The fixed left half of a small drone's tailplane must come off the body for transport damage or servo service.

Datum: elevator hinge axis at the body's root face; forward, outboard, up.
- Symmetric section, 10% thick. At the root the nose is at 133, and at 204 outboard it is at 81. The trailing edge line lies at -47.
- A 4 mm carbon rod stands out of the body at 50 forward and runs on into the tip.
- A second such rod, on the hinge axis, carries the elevator and also ends in the tip.
- The body's tongue is centred at 28: 5 thick, 33.2 wide at the root, 8 wide at its end 10.5 out. It has an M3 thread from below, 5.5 out.
- A servo's top stands 4 out of the body, 23 x 11.5, centred at 85.5, with lugs 32 long. Its shaft is at 80. The arm turns 10.2 outboard, hangs 15 down and swings ±35°.
- The elevator's nose has a radius of 5.2 at the root and 4.9 at the end.
- Air load: 8 N.
- A tip is glued on outboard.
- Yearly: 50.

Taking the half off with one screw, once the pushrod is freed, means that it must slide over everything that stands out of the body. The root end is therefore left open: the servo's top enters the hollow, and a pointed notch in the underside lets the arm swing.

The 8 N acts about 96 out, which makes 0.77 N m. Even alone, the rod at 50 forward bears that at 123 MPa, so the shell can be thin: 0.6 in foamed PLA, with a web and a sleeve on the rod's line.

A solid block surrounds the tongue. Its socket is 0.3 clear at the edges and 0.2 on each face, with a 3.4 hole and a sunk seat for the screw head.

Both ends thicken to 1.8, for the seat on the body and for the tip's glue. The rear is a cove 0.8 clear of the elevator. It prints on the root face, span upright, so the rod's bore comes out round.

The part in build123d (millimetres):

```python
"""Left tailplane. x forward, y outboard from the root face, z up. x = 0 lies 55 behind the hinge axis."""

from functools import cache
from math import atan2, copysign, cos, pi, radians, sin, sqrt, tan
from build123d import *

SKIN = 0.6
RIB = 0.9
LIP = 1.8  # wall at both ends: the seat on the body and the land for the tip's glue
PLAY = 0.3  # on the rod's diameter, and at each edge of the tongue
EDGE = 1.0  # thickness of trailing edges
TAIL_SPAN = 204
TAIL_ROOT, TAIL_END = (188, 180, 0.10), (136, 128, 0.10)
ROD_D = 4
TAIL_HINGE_X = 55
COVE_GAP = 0.8
ARM_L = 15
LINK_L = 80
TAIL_SPAR_AHEAD, TAIL_TONGUE_AHEAD = 50, 28  # of the hinge
NOTCH = [(-10.5, -1), (10.5, -1), (10.5, 12.5), (0, 25), (-10.5, 12.5)]  # for a tail servo's arm
TONGUE, TONGUE_T, TONGUE_PLAY, LOCK_Y, LOCK_SEAT = [(-16.6, 0), (16.6, 0), (4, 10.5), (-4, 10.5)], 5, 0.2, 5.5, 5.5
M3_CLEAR = 3.4
HEAD_ROOM = 6.2
FOIL_STEPS = 16
CHORDWISE = [(1 - cos(0.93 * pi * k / FOIL_STEPS)) / (1 - cos(0.93 * pi)) for k in range(-FOIL_STEPS, FOIL_STEPS + 1)]


def aerofoil(nose, chord, camber, thickness, incidence):
    """Points of a NACA four-digit section with its camber at 40%: from the trailing edge over the top and back along the underside."""
    points = []
    for k, s in enumerate(CHORDWISE):
        half = 5 * thickness * chord * (0.2969 * sqrt(s) - 0.126 * s - 0.3516 * s**2 + 0.2843 * s**3 - 0.1036 * s**4) + EDGE / 2 * s
        middle = camber * chord * (1 - ((s - 0.4) / (0.4 if s < 0.4 else 0.6)) ** 2)
        points.append(Vector(nose) + Vector(-s * chord, 0, middle + copysign(half, FOIL_STEPS - k) - s * chord * tan(radians(incidence))))
    return tuple(points)


def stabiliser(root, end, span):
    return tuple(aerofoil((x, y, 0), chord, 0, thickness, 0) for (x, chord, thickness), y in ((root, 0), (end, span)))


TAIL = stabiliser(TAIL_ROOT, TAIL_END, TAIL_SPAN)


def section(panel, y):
    root, tip = panel
    return [a + (b - a) * ((y - root[0].Y) / (tip[0].Y - root[0].Y)) for a, b in zip(root, tip)]


def inside(points, inset):
    """The section within a wall. It ends short of the trailing edge."""
    if not inset:
        return points
    moved = []
    for k in range(1, len(points) - 1):
        along = (points[k + 1] - points[k - 1]).normalized()
        room = 0.35 * abs(points[k].Z - points[-1 - k].Z)
        moved.append(points[k] + Vector(along.Z * inset, 0, -copysign(min(abs(along.X) * inset, room), along.X)))
    return moved


def outline(points):
    return Wire([Edge.make_spline(list(points), parameters=list(range(len(points)))), Edge.make_line(points[-1], points[0])])


def straight(panel, stations):
    """A ruled length of a panel through stations (y, inset)."""
    return Solid.make_loft([outline(inside(section(panel, y), inset)) for y, inset in stations], ruled=True)


def heights(panel, x, y):
    """Underside and top of a panel at a place."""
    curve, found = Edge.make_spline(section(panel, y), parameters=list(range(len(CHORDWISE)))), []
    for tail in (1.0, 0.0):
        nose = 0.5
        for _ in range(24):
            point = curve @ ((nose + tail) / 2)
            nose, tail = ((nose + tail) / 2, tail) if point.X > x else (nose, (nose + tail) / 2)
        found.append(point.Z)
    return found


def block(x0, x1, y0=-120, y1=120, z0=-10, z1=250):
    return Solid.make_box(x1 - x0, y1 - y0, z1 - z0, Plane((x0, y0, z0)))


def rod(d, start, end, end_d=None):
    start, way = Vector(start), Vector(end) - Vector(start)
    plane = Plane(start, z_dir=way)
    return Solid.make_cylinder(d / 2, way.length, plane) if end_d is None else Solid.make_cone(d / 2, end_d / 2, way.length, plane)


def prism(plane, points, start, end):
    with BuildPart() as solid:
        with BuildSketch(plane.offset(start)):
            Polygon(*points, align=None)
        extrude(amount=end - start, dir=plane.z_dir)
    return solid.part


FLIP = Rot(180, 0, 0)


class Hinge:
    """A hinge line midway between the skins of a panel, with the radius and slope of the round nose on it."""

    def __init__(self, panel, *ends):
        self.panel, self.ends = panel, []
        for x, y in ends:
            low, high = heights(panel, x, y)
            slope = atan2(sum(heights(panel, x + 5, y)) - sum(heights(panel, x - 5, y)), 20)
            self.ends.append((Vector(x, y, round((low + high) / 2, 2)), (high - low) / 2 * cos(slope), round(slope, 4)))
        self.axis = (self.ends[1][0] - self.ends[0][0]).normalized()

    def nose(self, y):
        share = (y - self.ends[0][0].Y) / (self.ends[1][0].Y - self.ends[0][0].Y)
        centre, radius, slope = (a + (b - a) * share for a, b in zip(*self.ends))
        return centre, radius, Vector(cos(slope), 0, sin(slope)), Vector(-sin(slope), 0, cos(slope))

    def at(self, y):
        return self.nose(y)[0]

    def cove(self, y0, y1, grow=0.0):
        """The room that the surface swings in."""
        wires = []
        for y in (y0, y1):
            centre, radius, ahead, up = self.nose(y)
            reach = radius + COVE_GAP + grow
            high = radius - SKIN - 2 * grow
            lip = sqrt(reach**2 - high**2)
            top, under = (centre + ahead * lip + up * way * high for way in (1, -1))
            corners = [top, top + (0, 0, 20), top + (-95, 0, 20), under + (-95, 0, -25), under + (0, 0, -25), under]
            wires.append(Wire([*map(Edge.make_line, corners, corners[1:]), Edge.make_three_point_arc(corners[-1], centre + ahead * reach, corners[0])]))
        return Solid.make_loft(wires, ruled=True)

    def surface(self, y0, y1, inset=0.0):
        """The moving surface, or the room in it."""
        wires = []
        for y in (y0, y1):
            centre, radius, ahead, up = self.nose(y)
            edge = section(self.panel, y)
            top, under = [centre + up * (radius - inset)], [centre - up * (radius - inset)]
            for share in (0.3, 0.6, 0.88):
                x = centre.X + (edge[0].X - centre.X) * share
                low, high = heights(self.panel, x, y)
                top.append(Vector(x, y, high - inset))
                under.append(Vector(x, y, low + inset))
            if not inset:
                top.append(edge[0])
                under.append(edge[-1])
            round_nose = Edge.make_three_point_arc(under[0], centre + ahead * (radius - inset), top[0])
            wires.append(Wire([Edge.make_spline(top), Edge.make_line(top[-1], under[-1]), Edge.make_spline(under[::-1]), round_nose]))
        return Solid.make_loft(wires, ruled=True)


TAIL_HINGE = Hinge(TAIL, (TAIL_HINGE_X, 0), (TAIL_HINGE_X, TAIL_SPAN))
AT_LOCK = Pos(0, LOCK_Y) * FLIP


def bores(places, d, start, end):
    return [place * rod(d, (0, 0, start), (0, 0, end)) for place in places]


def panel_room(panel, y0, y1):
    """The room in a length of stabiliser, with a land at each end."""
    return straight(panel, [(y0 - 1, LIP), (y0 + RIB, LIP), (y0 + RIB + LIP, SKIN), (y1 - RIB - LIP, SKIN), (y1 - RIB, LIP), (y1 + 1, LIP)])


def web(x, y0, y1, wall=SKIN):
    return block(x - wall / 2, x + wall / 2, y0 - 2, y1 + 2, -50, 250)


def tongue_socket():
    """The slot for a tongue, with the counterbore for its screw."""
    with BuildPart() as socket:
        with BuildSketch():
            Polygon(*TONGUE, align=None)
            offset(amount=PLAY, kind=Kind.INTERSECTION)
        extrude(amount=TONGUE_T / 2 + TONGUE_PLAY, both=True)
        add(bores([AT_LOCK], M3_CLEAR, -TONGUE_T / 2 - 1.2, LOCK_SEAT) + bores([AT_LOCK], HEAD_ROOM, LOCK_SEAT, 20))
    return socket.part


def tongue_block(high):
    return prism(Plane.XY, [(-19.5, -2), (19.5, -2), (19.5, 1), (6, 12.6), (6, high), (-6, high), (-6, 12.6), (-19.5, 1)], -30, 30)


def fixed_surface(skin, hinge, span):
    """A tailplane half: it slides over its rod, the tongue and the top of the servo."""
    x = hinge.at(0).X
    spar = ((x + TAIL_SPAR_AHEAD, -2, 0), (x + TAIL_SPAR_AHEAD, span + 2, 0))
    with BuildPart() as room:
        add(panel_room(hinge.panel, 0, span))
        add([web(x + TAIL_SPAR_AHEAD, 0, span), rod(ROD_D + PLAY + 2 * SKIN, *spar), hinge.cove(-2, span + 2, SKIN)], mode=Mode.SUBTRACT)
        add(Pos(x + TAIL_TONGUE_AHEAD, 0) * tongue_block(13.2), mode=Mode.SUBTRACT)
    with BuildPart() as fixed:
        add(skin)
        add(room.part, mode=Mode.SUBTRACT)
        add([hinge.cove(-2, span + 2), rod(ROD_D + PLAY, *spar), Pos(x + TAIL_TONGUE_AHEAD, 0) * tongue_socket()], mode=Mode.SUBTRACT)
        with BuildSketch(Plane((x + LINK_L, 0, 0))):
            Polygon(*NOTCH, align=None)
        extrude(amount=-ARM_L, mode=Mode.SUBTRACT)
    return fixed.part


@cache
def make_left_tailplane():
    return fixed_surface(straight(TAIL, [(0, 0), (TAIL_SPAN, 0)]), TAIL_HINGE, TAIL_SPAN)


result = make_left_tailplane()
```
